This small toothed shaft links two stages of a servo's gearing: a wheel 1 mm thick drives it with 0.1 N·m at stall, and it drives a 28-tooth wheel (module 0.3, 25°, shift −0.35) at 5.4 mm centres, reducing 3.5 : 1. Heights are from the upper face of the deck it passes through. Two bushes with 1.5 mm bores hold it, the lower from −1.6 to +0.2, the upper from +2.4 to +4.2, and their facing ends take thrust. The driven wheel's teeth lie between 0.45 and 2.15. The driving wheel sits between −3.1 and −2.1 and can only be put on from below, after the shaft is in its bush. It turns at up to 1,620 rpm in grease. Yearly need: 5,000.

A ratio of 3.5 to 28 teeth leaves eight. Their root circle is only 1.86 mm, too small to bore for a pin, so teeth and shaft are one piece of 16MnCr5, turned, hobbed and case-hardened. The teeth are 1.7 mm long, as wide as the wheel they drive.

Collars of 1.8 mm, just under the root circle, let the hob run out freely and carry the thrust. Teeth and collars together are 2.1 mm long between thrust faces 2.2 mm apart, so the shaft floats 0.05 mm each way. The journals are ground to 1.485 mm for 0.015 mm of play.

The lower journal runs on through the deck and ends in a 1.1 mm square for the driving wheel. Its corners are cut off by the journal's 1.485 mm round, so it passes the bush. Torsion there is 100 / (0.208 × 1.1³) = 361 MPa at stall, which the steel carries.

CAD program (build123d, mm):

```python
"""Second pinion, upright. Its z = 0 is the lower end of the teeth, 0.45 above the deck's upper face.

DECK, STEP_CEILING, PINION_LOW and SECOND_LOW are heights above the servo's base, where the deck's upper face is at 17.9."""

import math
from build123d import *

MESHES = [(0.15, 10, 48, 4.275), (0.15, 11, 61, 5.4), (0.3, 8, 28, 5.4), (0.3, 9, 33, 6.3)]
TOOTH_FORMS = [(20, 0.45, 0.9, 0.04), (20, 0.5, 0.95, 0.04), (25, 0.35, 0.85, 0.02), (25, 0.4, 0.85, 0.025)]
DEDENDUM = 1.25
LEAD_IN = 0.15
DECK = 17.9
STEP_CEILING = 20.5
BUSH_BORE = 1.5
BUSH_FLANGE_T = 0.2
RUNNING_PLAY, FLOAT = 0.015, 0.05  # on the diameter, and along the axis each way
JOURNAL_D, JOURNAL_L, COLLAR_D, COLLAR_L = BUSH_BORE - RUNNING_PLAY, 1.75, 1.8, 0.2
PINION_LOW = DECK + BUSH_FLANGE_T + FLOAT + COLLAR_L
SECOND_PINION_L = STEP_CEILING - BUSH_FLANGE_T - FLOAT - COLLAR_L - PINION_LOW
SECOND_LOW, SECOND_FACE, SQUARE_AF = 14.8, 1, 1.1  # the square is finished in one pass and gauged to +-0.008 across its flats


def level(z):
    return Plane.XY.offset(z)


def polar(r, degrees):
    return r * math.cos(math.radians(degrees)), r * math.sin(math.radians(degrees))


def turned(profile):
    """A solid of revolution about z, from radii and heights that rise."""
    with BuildPart() as solid:
        with BuildSketch(Plane.XZ):
            Polygon((0, profile[0][1]), *profile, (0, profile[-1][1]), align=None)
        revolve(axis=Axis.Z)
    return solid.part


def involute(angle):
    return math.tan(angle) - angle


def gear_outline(module, teeth, pressure_angle, shift, tip, backlash=0.0):
    """Involute spur teeth with fully rounded roots, out to the radius tip, the first one on x."""
    alpha, pitch, step = math.radians(pressure_angle), module * teeth / 2, 360 / teeth
    base, root = pitch * math.cos(alpha), pitch + module * (shift - DEDENDUM)

    def half(r):  # half the angle that a tooth fills at this radius
        thickness = math.pi / 2 + 2 * shift * math.tan(alpha) - backlash / module
        return math.degrees(thickness / teeth + involute(alpha) - involute(math.acos(min(base / r, 1))))

    foot = max(base, root + 0.4 * root * math.radians(step - 2 * half(root + module / 2)))
    flank = (foot, foot + 0.4 * (tip - foot), tip)
    with BuildSketch() as outline:
        with BuildLine():
            for k in range(teeth):
                a = k * step
                for side in (-1, 1):
                    ThreePointArc(*(polar(r, a + side * half(r)) for r in flank))
                Line(polar(tip, a - half(tip)), polar(tip, a + half(tip)))
                ThreePointArc(polar(foot, a + half(foot)), polar(root, a + step / 2), polar(foot, a + step - half(foot)))
        make_face()
    return outline.sketch


def pinion_form(mesh):
    """Module, teeth, pressure angle, shift, tip radius and backlash."""
    (module, teeth, *_), (angle, shift, addendum, _) = MESHES[mesh], TOOTH_FORMS[mesh]
    return module, teeth, angle, shift, module * (teeth / 2 + shift + addendum), 0


def flats_outline(sides, across):
    """A square or hexagon with a flat toward x."""
    with BuildSketch() as outline:
        RegularPolygon(across / 2, sides, major_radius=False, rotation=180 / sides)
    return outline.sketch


def upper_end(teeth_top):
    """Collar and journal above a pinion's teeth: radius and height."""
    shoulder, end = teeth_top + COLLAR_L, teeth_top + COLLAR_L + JOURNAL_L
    return [(COLLAR_D / 2, teeth_top), (COLLAR_D / 2, shoulder), (JOURNAL_D / 2, shoulder), (JOURNAL_D / 2, end - LEAD_IN), (JOURNAL_D / 2 - LEAD_IN, end)]


def lower_end(*tip):
    """The same below the teeth, beginning with the points of its tip."""
    return [*tip, (JOURNAL_D / 2, -COLLAR_L), (COLLAR_D / 2, -COLLAR_L), (COLLAR_D / 2, 0)]


SQUARE_Z = SECOND_LOW - PINION_LOW
SECOND_ENDS = lower_end((SQUARE_AF / 2 - FLOAT, SQUARE_Z), (JOURNAL_D / 2, SQUARE_Z + LEAD_IN)), upper_end(SECOND_PINION_L)

teeth, square = gear_outline(*pinion_form(2)), flats_outline(4, SQUARE_AF)
with BuildPart() as pinion:
    add(turned(SECOND_ENDS[0] + SECOND_ENDS[1]))
    extrude(teeth, amount=SECOND_PINION_L, dir=(0, 0, 1))
    with BuildSketch(level(SQUARE_Z)):
        Circle(COLLAR_D / 2)
        add(square, mode=Mode.SUBTRACT)
    extrude(amount=SECOND_FACE, mode=Mode.SUBTRACT)

result = pinion.part
```
